The front wheels of a 10 t rail cart each have a driven axle, 120 a year in all. One of the two carries the gearbox; both should be interchangeable.

Distances from the wheel's middle, inward unless noted:
- wheel: bore 70, 100 long, 20 wide keyway
- bearings: bore 60, 28 wide, starting at 68 and, outward, at 70; held by circlips
- sleeve: bore 60, outside 80, shrunk on outward from 50 to 70; it stops the outer bearing and is the outer seal's track
- seals: on 80 diameter at 59; on 55 diameter at 119 to 127
- gearbox: hollow shaft, bore 50, from 147.5 to 327.5, 14 wide keyway
- coupling: bore 45, from 345.5 to 415.5, 14 wide keyway

Wheel load up to 72 kN, with 5 kN sideways at 150 radius. Gearbox torque is 520 N m, 1,040 at peak. The coupling passes on half, or all of it if this wheel slips.

Everything inboard has to slide on from the inner end, so the diameters fall in steps: an 80 collar, then 60, 55, 50 and 45. The collar stops the wheel, which is pressed on from outside, and is also the inner seal's track. A taper to 74 leads that seal on.

C45 is turned, keywayed, quenched and tempered, then ground on its seats between centres.

Bending peaks at the keyed 70 seat, 3.4 kN m or 114 MPa. Torsion is worst at the 45 end: 1,040 N m gives 63 MPa beside the keyway. The tight spot is the coupling's 56 long key, which sees 314 MPa if this wheel slips completely and half that otherwise. I accept it as a rare peak.

Both axles get the gearbox's keyway and groove, so one part fits either side.

CAD program (build123d, mm):

```python
"""Driven axle. The same on both sides, so that the gearbox can hang on either. z = 0 is the wheel's middle and z runs outward, so places inward of it are negative."""

import math
from build123d import *

GAUGE, RAIL_HEAD = 1435, 40  # standard gauge on 18 kg/m rail
WHEEL_Y = (GAUGE + RAIL_HEAD) / 2
WHEEL_HALF = 50
SEAT_D, SEAT_GRIP = 70, 0.06  # wheel seat H7/s6
BEARING_D = 60
BEARING_W = 28
JOURNAL_GRIP = 0.02
LAND_D, LAND_NOSE_D, LAND_LEAD = 80, 74, 7  # where the wheel-side seals run
HOUSING_AT = 54
HOUSING_SHOULDER = 14
FLOAT = 2  # the outer bearing stands this far off its shoulder
INNER_BEARING_AT = HOUSING_AT + HOUSING_SHOULDER
OUTER_BEARING_AT = INNER_BEARING_AT + FLOAT
AXLE_SEAL = (55, 80, 8)
CLIP_SLOT = 2.15
CLIP_DEPTH = 1.5
CLIP_EDGE = 8
AXLE_OUT = OUTER_BEARING_AT + BEARING_W + CLIP_EDGE
AXLE_IN = INNER_BEARING_AT + BEARING_W + CLIP_EDGE
CENTRE_D = 8  # 60 degree centres in the axles' ends
WHEEL_KEY, GEARBOX_KEY, COUPLING_KEY = (20, 12, 80, 7.5, 4.9), (14, 9, 125, 5.5, 3.8), (14, 9, 56, 5.5, 3.8)  # DIN 6885: b, h, l, t1, t2
GEARBOX_Y, GEARBOX_HUB_L, GEARBOX_BORE, GEARBOX_PLAY = 500, 180, 50, 0.02
COUPLING_Y, COUPLING_GAP, COUPLING_BORE, COUPLING_HUB_L = 320, 2, 45, 70
GEARBOX_SHOULDER = WHEEL_Y - GEARBOX_Y - GEARBOX_HUB_L / 2  # along the driven axle
DRIVEN_END = WHEEL_Y - COUPLING_Y - COUPLING_GAP
Y = Vector(0, 1, 0)
Z = Vector(0, 0, 1)
UP = (Align.CENTER, Align.CENTER, Align.MIN)


def outline(corners):
    """A closed sketch through corners (x, y), or (x, y, radius) where one is rounded."""
    with BuildSketch() as sketch:
        with BuildLine():
            Polyline(*[corner[:2] for corner in corners], close=True)
        make_face()
        for x, y, radius in (corner for corner in corners if len(corner) == 3):
            fillet(sketch.vertices().sort_by_distance((x, y, 0))[0], radius)
    return sketch.sketch


def turned(corners):
    """A half section (radius, z) revolved about z."""
    with BuildPart() as body:
        revolve(Plane.XZ * outline(corners), Axis.Z)
    return body.part


def ring(bore, outside, height):
    with BuildPart() as body:
        Cylinder(outside / 2, height, align=UP)
        Hole(bore / 2)
    return body.part


def key_seat(key, shaft_d, z):
    """The closed keyway that a parallel key lies in, on the +y side of a shaft along z."""
    width, _, length, depth, _ = key
    with BuildPart() as seat:
        with BuildSketch(Plane((0, shaft_d / 2 - depth, z), x_dir=Z, z_dir=Y)):
            SlotOverall(length, width)
        extrude(amount=2 * depth)
    return seat.part


JOURNAL_R, SEAT_R = (BEARING_D + JOURNAL_GRIP) / 2, (SEAT_D + SEAT_GRIP) / 2
GEARBOX_SEAT_R, COUPLING_SEAT_R = (GEARBOX_BORE - GEARBOX_PLAY) / 2, (COUPLING_BORE + JOURNAL_GRIP) / 2
AXLE_OUTER_SIDE = [(JOURNAL_R - 1, AXLE_OUT), (JOURNAL_R, AXLE_OUT - 2), (JOURNAL_R, WHEEL_HALF - 1, 1.2), (SEAT_R - 1, WHEEL_HALF - 1), (SEAT_R, WHEEL_HALF - 5),
                   (SEAT_R, -WHEEL_HALF, 1.6), (LAND_D / 2 - 0.5, -WHEEL_HALF), (LAND_D / 2, -WHEEL_HALF - 0.5)]
AXLE_INNER_SIDE = [(LAND_D / 2, LAND_LEAD - INNER_BEARING_AT), (LAND_NOSE_D / 2, -INNER_BEARING_AT), (JOURNAL_R, -INNER_BEARING_AT, 1.2), (JOURNAL_R, 2 - AXLE_IN), (JOURNAL_R - 1, -AXLE_IN)]
AXLE_EXTENSION = [(AXLE_SEAL[0] / 2, -AXLE_IN, 1.2), (AXLE_SEAL[0] / 2, 2 - GEARBOX_SHOULDER), (AXLE_SEAL[0] / 2 - 0.6, -GEARBOX_SHOULDER), (GEARBOX_SEAT_R, -GEARBOX_SHOULDER, 0.8),
                  (GEARBOX_SEAT_R, COUPLING_HUB_L + 1 - DRIVEN_END), (GEARBOX_SEAT_R - 0.5, COUPLING_HUB_L - DRIVEN_END), (COUPLING_SEAT_R, COUPLING_HUB_L - DRIVEN_END, 0.8),
                  (COUPLING_SEAT_R, 2 - DRIVEN_END), (COUPLING_SEAT_R - 1, -DRIVEN_END)]
BEARING_GROOVES = [(BEARING_D, OUTER_BEARING_AT + BEARING_W), (BEARING_D, -INNER_BEARING_AT - BEARING_W - CLIP_SLOT)]  # shaft, lower flank
GEARBOX_GROOVE = (GEARBOX_BORE, -GEARBOX_SHOULDER - GEARBOX_HUB_L - CLIP_SLOT - 0.3)
IDLE_KEYS = [(WHEEL_KEY, SEAT_D, 0)]  # key, shaft, middle
DRIVEN_KEYS = IDLE_KEYS + [(GEARBOX_KEY, GEARBOX_BORE, GEARBOX_Y - WHEEL_Y), (COUPLING_KEY, COUPLING_BORE, COUPLING_HUB_L / 2 - DRIVEN_END)]
CENTRE_DEPTH = CENTRE_D / 2 / math.tan(math.radians(30))
profile = AXLE_OUTER_SIDE + AXLE_INNER_SIDE + AXLE_EXTENSION
grooves = BEARING_GROOVES + [GEARBOX_GROOVE]
keys = DRIVEN_KEYS

top, bottom = profile[0][1], profile[-1][1]
with BuildPart() as shaft:
    add(turned([(0, top - CENTRE_DEPTH), (CENTRE_D / 2, top), *profile, (CENTRE_D / 2, bottom), (0, bottom + CENTRE_DEPTH)]))
    for diameter, z in grooves:
        with Locations((0, 0, z)):
            add(ring(diameter - 2 * CLIP_DEPTH, diameter + 1, CLIP_SLOT), mode=Mode.SUBTRACT)
    for key in keys:
        add(key_seat(*key), mode=Mode.SUBTRACT)

result = shaft.part
```
